Two successive 3.75 to 1 stages of a toy's gearbox need a wheel with a pinion. One part must serve both places, so that a child can't mix them up. Heights are from the wheel's back.

- Fixed steel shafts of 1.5 mm, 9.65 mm apart.
- Driven by an 8-tooth pinion, module 0.5, tip 5.35 mm.
- Drives a 30-tooth wheel, tip 16.1 mm: at heights 3.95 to 5.15 in the first place, 1.9 to 4.9 in the second.
- In the first place it lies between a boss at -0.15 and a gear hub at 5.55, and the face teeth of another gear pass 0.65 mm behind its back.
- At motor stall the second place sees 2.6 mN m. The first turns at 430 rpm.
- No lubrication; 60 °C at most.
- 200,000 a year.

A length of 5.4 mm fills the first place with 0.15 mm of float at each end, and its pinion then covers both mating positions. That is what lets one moulding do both jobs.

It is acetal, which runs dry on the steel shaft in a 1.65 mm bore. The wheel has 30 teeth and is 1.2 mm wide; the pinion has 8. At stall the pinion's teeth carry 2.6 mN m / 2.03 mm = 1.3 N, a light load for module 0.5.

The risk is loss of mesh, since both gears can move apart by their bearing play. The teeth are therefore long, with tips at 16.1 and 5.35 mm, and all the backlash is taken off the wheel, where the teeth are stronger. I estimate a contact ratio of 1.1 at the widest spacing.

The moulding gate sits in a dimple 0.4 mm deep in the back, so that its pip can't touch the face teeth passing there.

The model, in build123d:

```python
"""Compound gear."""

import functools
import math
from build123d import *

def polar(origin, distance, angle):
    return (origin[0] + distance * math.cos(math.radians(angle)), origin[1] + distance * math.sin(math.radians(angle)))


DRAFT = 1.0
BOSS_DRAFT = 0.6
GEAR_PLAY = 0.15  # running clearance of a gear on its shaft, on the diameter
LEAD_IN = 0.3
MODULE, PRESSURE_ANGLE, THINNING, DEDENDUM = 0.5, 20, 0.05, 1.4
PINION_TEETH = 8
WHEEL_TEETH = 30
PINION_SHIFT = 0.4
PINION_TIP_D = 5.35
WHEEL_TIP_D = 16.1
WHEEL_THINNING = 0.12
SHAFT_D = 1.5
WHEEL_WIDTH, COMPOUND_LENGTH = 1.2, 5.4
GATE_DIMPLE_D = 1.6
COMPOUND_GATE = (3.6, 0.4)


def peg(at, d, tip, root, draft=BOSS_DRAFT, mode=Mode.ADD):
    """A round boss or core along Z: d across at its tip, thicker toward its root."""
    plane = Plane((*at, tip), x_dir=(1, 0, 0), z_dir=(0, 0, root - tip))
    length = abs(root - tip)
    if draft:
        add(Solid.make_cone(d / 2, d / 2 + length * math.tan(math.radians(draft)), length, plane), mode=mode)
    else:
        add(Solid.make_cylinder(d / 2, length, plane), mode=mode)


def socket(at, d, mouth, floor, lead=LEAD_IN):
    """A parallel hole along Z with a lead-in at its mouth."""
    peg(at, d, floor, mouth, 0, Mode.SUBTRACT)
    peg(at, d, mouth + math.copysign(lead, floor - mouth), mouth, math.degrees(math.atan(0.5)), Mode.SUBTRACT)


def spur_outline(teeth, module=MODULE, shift=0.0, tip_d=None, thinning=THINNING):
    """Involute teeth, each flank an arc through three of its points; the first tooth is on +X."""
    pressure = math.radians(PRESSURE_ANGLE)
    pitch = module * teeth / 2
    base, root = pitch * math.cos(pressure), pitch - module * (DEDENDUM - shift)
    tip = tip_d / 2 if tip_d else pitch + module * (1 + shift)
    thickness = module * (math.pi / 2 + 2 * shift * math.tan(pressure)) - thinning

    def half_angle(r):
        roll = math.acos(min(base / r, 1))
        return math.degrees(thickness / (2 * pitch) + math.tan(pressure) - pressure - math.tan(roll) + roll)

    start = max(base, root)
    radii = [start + (tip - start) * f for f in (0, 0.45, 1)]
    with BuildLine() as tooth:
        for flank in (-1, 1):
            points = [polar((0, 0), r, flank * half_angle(r)) for r in radii]
            ThreePointArc(*points)
            if root < start:
                Line(polar((0, 0), root, flank * half_angle(start)), points[0])
        CenterArc((0, 0), tip, -half_angle(tip), 2 * half_angle(tip))
        CenterArc((0, 0), root, half_angle(start), 360 / teeth - 2 * half_angle(start))
    return Face(Wire([edge.rotate(Axis.Z, 360 * k / teeth) for k in range(teeth) for edge in tooth.edges()]))


@functools.cache
def pinion_outline():
    return spur_outline(PINION_TEETH, shift=PINION_SHIFT, tip_d=PINION_TIP_D, thinning=0)


@functools.cache
def wheel_outline():
    return spur_outline(WHEEL_TEETH, tip_d=WHEEL_TIP_D, thinning=WHEEL_THINNING)


def gear_bore(d, length):
    """A bore along Z from 0, with a lead-in at each end."""
    socket((0, 0), d, 0, length, 0.15)
    socket((0, 0), d, length, length - 0.3, 0.15)


def gate_dimple(radius, depth):
    """Sinks a gate, and the pip that it leaves, into the face on Z = 0."""
    peg((radius, 0), GATE_DIMPLE_D, depth, 0, DRAFT, Mode.SUBTRACT)


@functools.cache
def make_compound_gear():
    with BuildPart() as gear:
        extrude(wheel_outline(), amount=WHEEL_WIDTH, dir=(0, 0, 1))
        extrude(pinion_outline(), amount=COMPOUND_LENGTH, dir=(0, 0, 1))
        gear_bore(SHAFT_D + GEAR_PLAY, COMPOUND_LENGTH)
        gate_dimple(*COMPOUND_GATE)
    return gear.part


result = make_compound_gear()
```
